Seals the steel deck of an outdoor robot to its hull, to IP54. The deck comes off only for major service.

Sizes in mm from the middle of the opening:
- The flat seat on the hull runs from y ±183 to ±211 along the sides, and from x ±486 to ±508 across the ends.
- Metal stops hold the deck 4 above the seat. Two of them are bars at y ±187 to ±197, x -380 to 380.
- Eight M8 screws pass at x ±415 and ±492, y ±198. Each has a 16 mm round stop about it, in the same gap.
- No screw holds the long sides between x -415 and 415, so the seal may push the deck up with no more than 0.5 N per mm of length.
- 100 a year.

The stops fix the gap at 4 mm, so the free thickness decides the squeeze: 6 mm of closed-cell foam is pressed by a third. At about 35 kPa an 11 mm band pushes with 0.39 N per mm, inside the limit for the long unscrewed sides.

The outline is 1,014 × 422 mm, which stays on the flat seat. Along the sides the band's inner edge is at y 200, 3 mm clear of the support bars.

At the screws, the holes would break through the inner edge of an 11 mm band. There the band widens into 28 mm rings with 17 mm holes, which clear the 16 mm stops and close the seal round each screw. The outer edge trims the rings slightly, and 4.5 mm of foam remains outside each hole.

It is laser-cut in one piece, so there are no joints to leak, and 100 a year needs no cutting die.

The model, in build123d:

```python
"""Deck gasket."""

from build123d import *

HULL_Y = 215
TOP_X = 510
HULL_T, HULL_R = 2, 2  # sheet and inner bend radius
DECK_FOAM = 6
DECK_BAND = 11
DECK_SCREWS = [(a * x, b * 198) for a in (-1, 1) for x in (415, 492) for b in (-1, 1)]


def plus(a, b):
    return tuple(p + q for p, q in zip(a, b))


def holes(points, d):
    """Round holes in the sketch that is open."""
    with Locations(*points):
        Circle(d / 2, mode=Mode.SUBTRACT)


RIVET_NUT_HEAD = 16
middle = (0, 0)
size = (2 * (TOP_X - 3), 2 * (HULL_Y - HULL_R - HULL_T))
band = DECK_BAND
screws = DECK_SCREWS
hole = RIVET_NUT_HEAD + 1
collar = DECK_BAND / 2
thickness = DECK_FOAM

with BuildPart() as gasket:
    with BuildSketch():
        with Locations(middle):
            Rectangle(*size)
            RectangleRounded(*plus(size, (-2 * band, -2 * band)), 3, mode=Mode.SUBTRACT)
        with Locations(*screws):
            Circle(hole / 2 + collar)
        with Locations(middle):
            RectangleRounded(*size, 4, mode=Mode.INTERSECT)
        holes(screws, hole)
    extrude(amount=thickness)

result = gasket.part
```
